This rod carries one welding needle and slides up against a spring. Heights are from the shoulder on which the needle's holder hangs.

- Runs in two bronze bushes, bore 10, at 26 to 42 and 102 to 118; lifts up to 26 mm, about 25 times a minute.
- Below the shoulder: an insulating bush of 7 bore, its mouth countersunk to 8.2 at the shoulder, inside a holder whose underside is at -21. An M4 screw from below clamps the holder and reaches 9.2 above that underside.
- A DIN 6799 clip, size 8, rests on the lower bush at 42 and stops the rod.
- A sensor flag is held by an M3 set screw at 46.5 and must not turn.
- A spring seat of 6 bore sits on top at 141.
- The needle presses with up to 67 N, 24 off the axis.
- The rod must be held while the M4 screw is tightened. 600 a year.

Side load makes this a wear part: 67 x 24 = 1,610 N·mm over bushes 76 apart is 21 N on each. I use C45, turned from bright bar, then induction-hardened and ground to 9.96 where it runs.

Below the shoulder it steps to 6.96 and ends at -20.5, half a millimetre inside the holder, so the screw clamps the holder and not the rod's end. The M4 thread is 11 deep. This hollow neck is the weakest section: 1,610 / 29.5 mm³ = 55 MPa, with a 0.6 root radius to spread it.

The clip's groove is 8 in diameter and 1.05 wide, from 42 up. A single flat at 46.5 takes the set screw, which fixes the flag's angle and keeps burrs off the running surface. Two flats 8 across, just above the shoulder, take a spanner. In the last 6.5 mm of lift they enter the lower bush, and as drawn their edges are sharp and would score it: they must be broken by 0.2 and left free of burrs. The top steps down to 5.9 for 6 mm to centre the spring seat.

The part in CadQuery (millimetres):

```python
"""Guide rod. z = 0 lies 20 above the shoulder, so heights here are 20 less than the brief's."""

import cadquery as cq

SIDES = (-1, 1)  # toward -y, toward +y
SEAT_PLAY = 0.1
RAM_H = 110
ROD_D = 10
BAY_FROM = 22
RUNNING_PLAY = 0.04
ROD_SHOULDER = -20
RING_T = 7
BARREL_H = 37
BARREL_FOOT = RAM_H + 2 * RING_T
CAP_H = 27
CAP_FOOT = BARREL_FOOT + BARREL_H
CAP_ROOF = 4
SPRING_L = 60
SPRING_FOOT = CAP_FOOT + CAP_H - CAP_ROOF - SPRING_L
SEAT_T = 3
ROD_TIP_D, ROD_TIP_L, ROD_END_D, ROD_THREAD_L, ROD_CHAMFER, ROD_ROOT_R = 6, 6, 7, 11, 0.5, 0.6
CLIP_GROOVE_D, CLIP_GROOVE_W, CLIP_T = 8, 1.05, 1  # DIN 6799, size 8
ROD_TOP = SPRING_FOOT - SEAT_T
FLAG_FOOT = BAY_FROM + CLIP_T
FLAG_T = 7
FLAG_SCREW_H = FLAG_FOOT + FLAG_T / 2
ROD_FLATS, SCREW_FLAT_L, SPANNER_FLAT_L, SPANNER_FLAT_H = 8, 4, 5, ROD_SHOULDER + 4  # flats for the flag's screw and for a spanner
INSULATOR_FLANGE = 1
HOLDER_TOP = ROD_SHOULDER - INSULATOR_FLANGE
HOLDER_H = 20
ROD_FOOT = HOLDER_TOP - HOLDER_H + 0.5
PITCH = {3: 0.5, 4: 0.7, 5: 0.8, 6: 1, 8: 1.25}


def disc(d, z0, z1):
    return cq.Workplane("XY", origin=(0, 0, z0)).circle(d / 2).extrude(z1 - z0)


def tap_blind(body, z, d, depth):
    """A thread to that depth, in a hole that goes three pitches further."""
    return body.cut(disc(d, z, z + depth)).cut(disc(d - PITCH[d], z, z + depth + 3 * PITCH[d]))


end = disc(ROD_END_D - RUNNING_PLAY, ROD_FOOT, ROD_SHOULDER).faces("<Z").edges().chamfer(ROD_CHAMFER)
shaft = disc(ROD_D - RUNNING_PLAY, ROD_SHOULDER, ROD_TOP).faces(">Z").edges().chamfer(ROD_CHAMFER)
tip = disc(ROD_TIP_D - SEAT_PLAY, ROD_TOP, ROD_TOP + ROD_TIP_L).faces(">Z").edges().chamfer(ROD_CHAMFER)

root = cq.selectors.BoxSelector(
    (-ROD_D / 2 + 0.8, -ROD_D / 2 + 0.8, ROD_SHOULDER - 0.1),
    (ROD_D / 2 - 0.8, ROD_D / 2 - 0.8, ROD_SHOULDER + 0.1),
    boundingbox=True,
)
rod = shaft.union(end).edges(root).fillet(ROD_ROOT_R).union(tip)

groove = (
    cq.Workplane("XY", origin=(0, 0, BAY_FROM))
    .circle(ROD_D / 2)
    .circle(CLIP_GROOVE_D / 2)
    .extrude(CLIP_GROOVE_W)
)
rod = rod.cut(groove)

for side, h, length in ((-1, FLAG_SCREW_H, SCREW_FLAT_L), *[(side, SPANNER_FLAT_H, SPANNER_FLAT_L) for side in SIDES]):
    rod = rod.cut(cq.Workplane("XY", origin=(0, side * (ROD_FLATS + ROD_D) / 2, h)).box(ROD_D, ROD_D, length))

rod = tap_blind(rod, ROD_FOOT, 4, ROD_THREAD_L)

result = rod
```
